Each end of a bicycle's front hub, and the outer end of each pedal, runs on seven 3/16 in balls on a 17 mm circle. We need the adjustable inner race, four to a bicycle and 120,000 a year. It screws on an M8 x 1 axle. From the plane of the ball centres, the surrounding housing has a 21.8 mm bore that ends 4 mm outward, and the locking parts start at 7 mm. A mechanic must hold the race still with a thin spanner while tightening the locknut, with the housing in place. Each ring carries about 500 N across the axle. There is grease but no seal, and road water about.

The balls need a hard track and the thread must not be brittle, so the race is turned and tapped from 16MnCr5, case hardened with the thread kept soft, and ground on the track.

The track is a 2.4 mm radius, just over the ball's 2.38 mm. It rises from a 12.2 mm nose to a shoulder, so screwing the race inward takes up play. The nose reaches 1.5 mm past the ball centres, and the back face stands at 7 mm, where the locking parts begin.

The shoulder is 20.8 mm across. It fills the housing's mouth to within 0.5 mm a side, which holds most of the grease in and keeps coarse grit out without rubbing. Water and fine grit can still pass, so the bearing must be cleaned and greased afresh from time to time.

Two flats, 15 mm apart, take up the last 2.5 mm. They start 4.5 mm from the ball centres, 0.5 mm clear of the housing, so a thin spanner fits while the housing turns freely.

The model, in CadQuery:

```python
"""Small cone."""

import cadquery as cq

RING_R = 8.5
RING_TRACK = 2.4
CONE_L = 7
CONE_FLATS = 2.5

bore = 8
length = CONE_L
across = bore + 7

lip = RING_R + RING_TRACK - 0.5

# The whole race, turned; the arc in its section is the track in which the balls run
body = (
    cq.Workplane("XZ")
    .moveTo(bore / 2, -1.5)
    .lineTo(RING_R - RING_TRACK, -1.5)
    .lineTo(RING_R - RING_TRACK, 0)
    .tangentArcPoint((RING_R, RING_TRACK), relative=False)
    .lineTo(lip, RING_TRACK)
    .lineTo(lip, length)
    .lineTo(bore / 2, length)
    .close()
    .revolve(360, (0, 0, 0), (0, 1, 0))
)

flats = (
    cq.Workplane("XY", origin=(0, 0, length - CONE_FLATS))
    .pushPoints([(0, across / 2 + 15), (0, -across / 2 - 15)])
    .rect(60, 30)
    .extrude(CONE_FLATS)
)

result = body.cut(flats)
```
